We need the wall that closes the base of a wheeled disinfection cabinet, between the steel chassis plate and the cover panels. It takes knocks from door frames but carries no weight.

Heights are from the plate's top face. Apart from two outriggers, which run out under the wall at the front corners, the plate's outline is 540 mm from front to rear. It is 540 mm wide over the middle 280 mm and draws in to 519.5 mm at the corners, which have R40. The panels are 1.21 mm thick, flush with that outline, and their lower edge hangs at 147 mm. During fitting, the side panels are held 6 mm lower and must pass outside this part. Inside, a tank reaches 260 mm ahead of the centre, and two bars reach 258 mm ahead of and behind it. Two castor washers, 24 mm across, lie on the plate 240 mm behind the centre and 240 mm to either side. Floors are mopped with disinfectant. 120 a year.

The wall has to follow the plate, stay inside the panels and survive knocks. I make it from one strip of 2.66 mm DC01, 2.04 m long, rolled at the corners and butt welded at the middle of the rear, where a 0.6 mm gap is left for the weld. No press tool is needed.

The outer face stands 2.5 mm inside the plate's outline. A panel takes 1.21 mm of that, which leaves 1.3 mm for powder coat and scatter while the panel slides past. The inner face is then 264.8 mm from the centre at front and rear, clear of the tank by 4.8 mm. The rear corners clear the castor washers by 2.9 mm.

The strip is 146 mm high and ends 1 mm below the seated panels. Its lower edge is welded to the plate, and both are powder coated together against the mop water. The top edge, which hands meet during fitting, is broken by 0.3 mm.

The part in CadQuery (millimetres):

```python
"""Skirt. z is up from the floor, with the plate's top face at z = 132.94; the front is toward -y."""

import math
import cadquery as cq

SLAB = 7.94
EDGE_BREAK = 0.3


def tan(degrees):
    return math.tan(math.radians(degrees))


HALF_WIDTH = 270
HALF_DEPTH = 270
CORNER_R, FLARE, KNEE_Y, KNEE_R = 40, 4.5, 140, 600
BASE_TOP = 280
SKIRT_T, SKIRT_IN, SKIRT_GAP = 2.66, 2.5, 0.6
CASTOR_H = 125
CHASSIS_TOP = CASTOR_H + SLAB


def plan(inset):
    """The rounded plan outline, moved inward by inset, with its radii following."""
    knee_x, knee_y = HALF_WIDTH - inset, KNEE_Y - inset * tan(FLARE / 2)
    corner_y = HALF_DEPTH - inset
    corner_x = knee_x - (corner_y - knee_y) * tan(FLARE)
    right_side = [(corner_x, -corner_y), (knee_x, -knee_y), (knee_x, knee_y), (corner_x, corner_y)]
    points = right_side + [(-x, -y) for x, y in right_side]
    return (
        cq.Sketch()
        .polygon(points + points[:1])
        .vertices("<Y or >Y")
        .fillet(CORNER_R - inset)
        .reset()
        .vertices("<X or >X")
        .fillet(KNEE_R - inset)
        .reset()
    )


height = BASE_TOP - 1 - CHASSIS_TOP
base = cq.Workplane("XY", origin=(0, 0, CHASSIS_TOP))
inside = base.placeSketch(plan(SKIRT_IN + SKIRT_T)).extrude(height)
# butt weld at the rear
gap = cq.Workplane("XY", origin=(0, HALF_DEPTH, 0)).box(SKIRT_GAP, 20, BASE_TOP, centered=(True, True, False))
skirt = base.placeSketch(plan(SKIRT_IN)).extrude(height).cut(inside).cut(gap)

# break the top rims and the upright edges of the two ends
ends = skirt.edges("|Z").filter(lambda edge: abs(edge.Center().x) < SKIRT_GAP)
skirt = (
    skirt.edges(">Z")
    .filter(lambda edge: abs(edge.Length() - SKIRT_T) > 1e-3)
    .add(ends)
    .chamfer(EDGE_BREAK)
)

result = skirt
```
